We need the main sheet of the hood over a robot's carriage: front and top. Two flat side sheets, 2 mm thick, get joined to its ends and carry the fixings.

Heights are from the floor, the rest from the arm's swing axis. The carriage plate is 590 mm wide, its front edge 425 mm ahead, its top at 259 mm. The arm's round base, radius 213 mm, comes up through the hood. A connector box beside it reaches 255 mm to one side and 466 mm high. A lug on the arm sweeps all round, at radius 217 to 236 mm, with its underside at 473 mm. The track drive's top front edge is 338 mm ahead and 409 mm high; it has its own cover, 400 mm wide, from 445 to 255 mm ahead and 438 mm high. The screw heads in that cover's sides stand out 5 mm, 381 mm ahead and 334 and 356 mm high; it goes on after the hood and comes off before it.

The hood must come off forwards with the arm in place. Stay within 450 mm ahead and 620 mm across. 120 a year.

The top has a window of 7 mm to lie in: over the connector box at 466 mm and under the sweeping lug at 473 mm. A 2 mm sheet from 468 to 470 mm fits, with 2 mm below and 3 mm above.

DC01 bends well, and two 45° bends make the whole shape: a front wall 430 mm ahead, a 45° slope, and the top. At 600 mm wide it clears the carriage plate and the side sheets under its ends.

The base passes through an opening of 217 mm radius, about 4 mm clear. From the axis rearwards this opening runs straight out through the rear edge, so the hood slides off forwards without lifting the arm. The drive's cover comes off first, as its screw heads stand in the way of the hood's slope.

The track drive would stand out through the slope: at 338 mm ahead the slope is only 368 mm high, and the drive 409. A gap 402 mm wide is therefore cut from front wall and slope for the drive's own cover. Two legs, 99 mm wide, remain, joined by a bridge about 60 mm deep in front of the base.

The model, in FreeCAD:

```python
"""Hood."""

import FreeCAD as App
import Part
from FreeCAD import Vector

HOOD_X, HOOD_T = 300, 2
HOOD = [(-430, 200), (-430, 276), (-236, 470), (60, 470)]  # y, z of its outside
PALE_X = 200
BASE_R = 212


def folded(corners, thickness, width, radius=None):
    """Sheet bent about lines along x; the inside radius is one thickness unless given. corners: y, z of one face; the metal lies to their right."""
    points, radius = [Vector(0, *corner) for corner in corners], radius or thickness
    ways = [(b - a).normalize() for a, b in zip(points, points[1:])]
    normals = [Vector(0, way.z, -way.y) for way in ways]
    far = [p + (a + b) * (thickness / (1 + a.dot(b))) for p, a, b in zip(points, normals[:1] + normals, normals + normals[-1:])]
    profile = Part.Face(Part.makePolygon(points + far[::-1] + points[:1]))
    sheet = profile.translated(Vector(-width / 2, 0, 0)).extrude(Vector(width, 0, 0))
    for near, other, a, b in zip(points[1:], far[1:], ways, ways[1:]):
        inner, outer = (near, other) if a.cross(b).x > 0 else (other, near)
        for corner, r in ((inner, radius), (outer, radius + thickness)):
            edge = min(sheet.Edges, key=lambda e: e.CenterOfMass.distanceToPoint(corner))
            sheet = sheet.makeFillet(r, [edge])
    return sheet


def make_hood():
    hood = folded(HOOD, HOOD_T, 2 * HOOD_X)

    r, top = BASE_R + 5, HOOD[-1][1]
    left, right = Vector(-r, 0, top), Vector(r, 0, top)
    arc = Part.Arc(left, Vector(0, -r, top), right).toShape()
    sides = Part.makePolygon([right, Vector(r, 100, top), Vector(-r, 100, top), left])
    notch = Part.Face(Part.Wire([arc] + sides.Edges))
    hood = hood.cut(notch.extrude(Vector(0, 0, -HOOD_T)))

    # opening for the drive's cover, cut square to the slope
    x = PALE_X + 1
    corners = [(-276, 450), (-256, 430), (-256, 190), (-450, 190), (-450, 450)]
    opening = Part.Face(Part.makePolygon([Vector(-x, y, z) for y, z in corners + corners[:1]]))
    return hood.cut(opening.extrude(Vector(2 * x, 0, 0)))


result = make_hood()
Part.show(result)
```
